This plate closes the top of a welded robot stand and carries the robot's base. Positions are from its centre, in mm. Below it stand four 120 mm square tube legs at x ±340, y ±390, joined along all four sides by tubes of the same size, flush with the legs' tops.

The base rests on four iron feet, each between 190 and 425 from the centre in both x and y. Its M24 bolts stand at (±340, ±266) and (±266, ±340) and reach 24 mm below the feet. Two 20 mm pins at (311, 311) and (−311, −311) locate it and reach 20 mm down. All feet must bear in one plane.

An oil drain near the middle is reached from below, through an opening of at least 400 mm. The arm can tip the base with 22 kN m in any direction. The hall is hosed down. We need 600 a year.

The feet need one true plane on a frame that welding will distort, so the plate has to be thick enough to mill afterwards. I take 35 mm S235, flame-cut to 850 × 920 mm, which leaves a ledge outside the tubes for the weld.

After welding, four pads of 260 × 300 mm are milled 3 mm deep in one set-up, together with the two pin holes. The pads run out over the plate's edges.

The M24 threads are cut straight into the plate. The worst bolt pulls 22 kN m × 0.432 / (4 × 0.266² + 4 × 0.34²) = 13 kN, on 24 mm of thread. They are tapped before welding, because the tubes then cover the holes from below.

The opening is 520 mm across. That gives more than the drain needs, and takes 58 kg off the plate.

CAD program (CadQuery, mm):

```python
"""Pedestal top."""

import math
import cadquery as cq


def polar(radius, angle):
    return (radius * math.cos(math.radians(angle)), radius * math.sin(math.radians(angle)))


def ring(circle, count, start=0.0):
    return [polar(circle / 2, start + 360 * k / count) for k in range(count)]


def grid(xs, ys):
    return [(x, y) for x in xs for y in ys]


def both(size):
    return (-size, size)


LEAD_IN = 1
LARGE_DOWEL = (20, 40)
TOP_PLATE = (850, 920, 35)
FOOT_PAD, FOOT_PAD_DEPTH, FOOT_PADS = (260, 300), 3, grid(both(310), both(330))  # milled flat after welding
DOWEL_LINE = 45
BASE_BOLTS, BASE_DOWELS = ring(864, 4, 38) + ring(864, 4, 52), ring(880, 2, DOWEL_LINE)

pad_plane = cq.Workplane("XY", origin=(0, 0, TOP_PLATE[2] - FOOT_PAD_DEPTH))

plate = (
    cq.Workplane("XY")
    .box(*TOP_PLATE, centered=(True, True, False))
    .edges("|Z")
    .fillet(30)
    .faces(">Z")
    .workplane(origin=(0, 0, TOP_PLATE[2]))
    .hole(520)
    .pushPoints(BASE_BOLTS)
    .hole(24)
)

foot_pads = (
    pad_plane.pushPoints(FOOT_PADS)
    .rect(*FOOT_PAD)
    .extrude(FOOT_PAD_DEPTH)
    .edges("|Z")
    .fillet(12)
)

# H7 bores with a lead-in
result = (
    plate.cut(foot_pads)
    .copyWorkplane(cq.Workplane("XY", origin=(0, 0, TOP_PLATE[2] - FOOT_PAD_DEPTH)))
    .pushPoints(BASE_DOWELS)
    .cskHole(LARGE_DOWEL[0], LARGE_DOWEL[0] + 2 * LEAD_IN, 90, depth=LARGE_DOWEL[1] / 2)
)
```
